Each digit of a bionic hand is pulled by a nut on a screw; this note is for the screw. Take the upper face of its bronze bush as zero, up toward the nut.

- The nut is bronze, tapped M4 x 0.7 to 15.3 mm deep. It slides in a 6 mm bore, and its lower face travels from 1.2 to 10.4 mm.
- The bush has a 3 mm bore and is 2 mm long.
- A ball thrust bearing of 3 mm bore lies from −2.8 to −6.3.
- A brass gear, 3 mm wide, follows at −6.3. Its bore is 3.02 mm with a flat 1.01 mm from the axis. It drives the screw and must be removable. There are 4 mm of room beyond it.

Gripping pulls the screw upward with up to 400 N, which has to reach the thrust bearing through the gear. Opening pushes it down onto the bush. It turns at up to 560 rpm, greased. End play must be adjustable. Yearly need: 1,000.

The screw has to carry 400 N through a very small end and run in bronze for years. I turn it from 420 stainless bar that is sold tempered, so no hardening follows to warp the thread.

The M4 thread ends at 14.8 mm. With the nut at its highest, 3.9 mm of full thread, over five turns, is still engaged. A collar 5.6 mm across and 0.8 mm thick fits the 6 mm bore, stays under the nut's lowest point and takes the push on the bush.

Below it, a 2.97 mm journal runs through bush and bearing. A flat, 1 mm from the axis, drives the gear. The journal ends inside the gear, so an M2 nut on the screw's tail presses on the gear and not on a shoulder; turning it sets the end play. Nothing clamps the nut there, so medium-strength threadlocker has to hold it: if it worked off, the digit would lose its grip. It still comes off with a spanner when the gear must be removed.

The full pull passes through that tail. Its 1.5 mm thread relief is the weakest section: 400 / 1.77 = 226 MPa, well below the yield of tempered 420. The relief above the collar, 3.1 mm, sees 53 MPa.

The part in build123d (millimetres):

```python
"""Lead screw."""

import math
from build123d import *

RUN = 0.03
SCREW_D = 4
SCREW_LENGTH = 14.8
JOURNAL = 3
COLLAR_D, COLLAR_T = 5.6, 0.8  # bears on the bronze bush when the screw is pushed; the thrust bearing takes its pull
BUSH_TOP = -37.2
GEAR_TOP = -43.5
SHAFT_FLAT = 1
Z = Vector(0, 0, 1)
CUT = Mode.SUBTRACT


def outline(corners):
    """A face through corners (a, b) or (a, b, radius)."""
    points, runs = [Vector(c[0], c[1]) for c in corners], []
    for i, c in enumerate(corners):
        here = points[i]
        back, on = (points[i - 1] - here).normalized(), (points[(i + 1) % len(points)] - here).normalized()
        radius, half = c[2] if len(c) > 2 else 0, math.radians(back.get_angle(on)) / 2
        reach = radius / math.tan(half)
        runs.append((here + back * reach, here + (back + on).normalized() * (radius / math.sin(half) - radius), here + on * reach) if radius else (here,))
    edges = []
    for run, following in zip(runs, runs[1:] + runs[:1]):
        edges += [Edge.make_three_point_arc(*run)] if len(run) > 1 else []
        edges += [Edge.make_line(run[-1], following[0])] if (run[-1] - following[0]).length > 1e-6 else []
    return Face(Wire(edges))


def panel(a0, a1, b0, b1, radius=0):
    return outline([(a0, b0, radius), (a1, b0, radius), (a1, b1, radius), (a0, b1, radius)])


def along_z(face, z0, z1, mode=Mode.ADD):
    """Extrudes a face drawn in (x, y)."""
    extrude(Plane.XY.offset(z0) * face, z1 - z0, dir=Z, mode=mode)


def spun(corners, place=Location(), mode=Mode.ADD):
    """Revolves a half section (radius, z)."""
    revolve(place * Plane.XZ.location * outline(corners), place.z_axis, mode=mode)


def lead_screw_section():
    """Origin under the collar."""
    r, journal, collar, neck, gear = SCREW_D / 2, (JOURNAL - RUN) / 2, COLLAR_D / 2, COLLAR_T + 1.2, GEAR_TOP - BUSH_TOP
    return [(0, SCREW_LENGTH), (r - 0.5, SCREW_LENGTH), (r, SCREW_LENGTH - 0.5), (r, neck), (1.55, neck), (1.55, COLLAR_T), (collar, COLLAR_T), (collar, 0), (journal, 0),
            (journal, gear - 1.9), (journal - 0.2, gear - 2.1), (0.75, gear - 2.1), (0.75, gear - 3.2), (1, gear - 3.2), (1, gear - 4.85), (0.75, gear - 5.1), (0, gear - 5.1)]


def gear_flat():
    """The ends of the flat that the gear slides on, so that its nut sets the end play."""
    return lead_screw_section()[11][1], GEAR_TOP - BUSH_TOP + 0.3


with BuildPart() as screw:
    spun(lead_screw_section())
    along_z(panel(SHAFT_FLAT, JOURNAL, -JOURNAL, JOURNAL), *gear_flat(), CUT)

result = screw.part
```
